Three small air cylinders raise a PVC component tube into line with a feed track. Each rod needs a support on its end for the tube to lie on. Datum: the rod's axis, with z = 0 at the tube's underside when raised.

- Tube: 6 mm wide, 5 mm high, corners rounded to 0.8 mm, centred on the axis and running left to right. It arrives up to 0.2 mm off centre and should not shift rearward by more than 0.3 mm.
- Rod: M3 male thread from z = -18 to -8. The rod cannot turn, but the support's angle must be settable and then stay put.
- Stroke: 10 mm down. The empty tube is then pushed off toward the front, while the next one crosses from the rear with its underside 3.5 mm above the lowered seat.
- Room: a deck opening reaching 11 mm from the axis on each side.
- Load: up to 14 N downward.
- The tube must not be scratched.
- Quantity: 180 a year.

The tube has to be held from behind yet leave freely at the front, so the support is a flat seat with one lip, along the rear. The lip is 2 mm high, which leaves 1.5 mm under the next tube as it crosses. Its face starts 2.8 mm from the axis, under the tube's rounded corner, and slopes back at 45 degrees. That allows 0.27 mm of rearward shift, still takes a tube that arrives 0.2 mm off centre, and is to be tested. A face that starts at 3.05 mm, just clear of the tube's side, would allow 0.5 mm: 0.2 mm too much, which friction alone can't be trusted to hold.

Acetal lets the PVC slide without scratching. At 14 N a plain block milled from bar is enough, with no coating. It is 18 mm square, so it clears the deck opening by at least 2 mm.

The body goes 14 mm below the seat, with a blind M3 thread from underneath. The rod enters by 6 mm and leaves 4 mm of its thread bare, room for a locking nut once the lip has been squared to the tube.

The part in CadQuery (millimetres):

```python
"""Lifter saddle."""

import cadquery as cq

STICK_W = 6
PITCH = {3: 0.5}

SADDLE_T = 14

# The lip's face starts under the tube's rounded corner, to limit its rearward shift.
half = STICK_W / 2 - 0.2
saddle = (
    cq.Workplane("YZ")
    .polyline([(-9, -SADDLE_T), (9, -SADDLE_T), (9, 2), (half + 2, 2), (half, 0), (-9, 0)])
    .close()
    .extrude(9, both=True)
)

# A blind thread, with two pitches of core hole beyond it.
thread = (
    cq.Workplane("XY", origin=(0, 0, -SADDLE_T))
    .circle(3 / 2)
    .extrude(8)
    .faces(">Z")
    .workplane()
    .circle((3 - PITCH[3]) / 2)
    .extrude(2 * PITCH[3])
)

result = saddle.cut(thread)
```
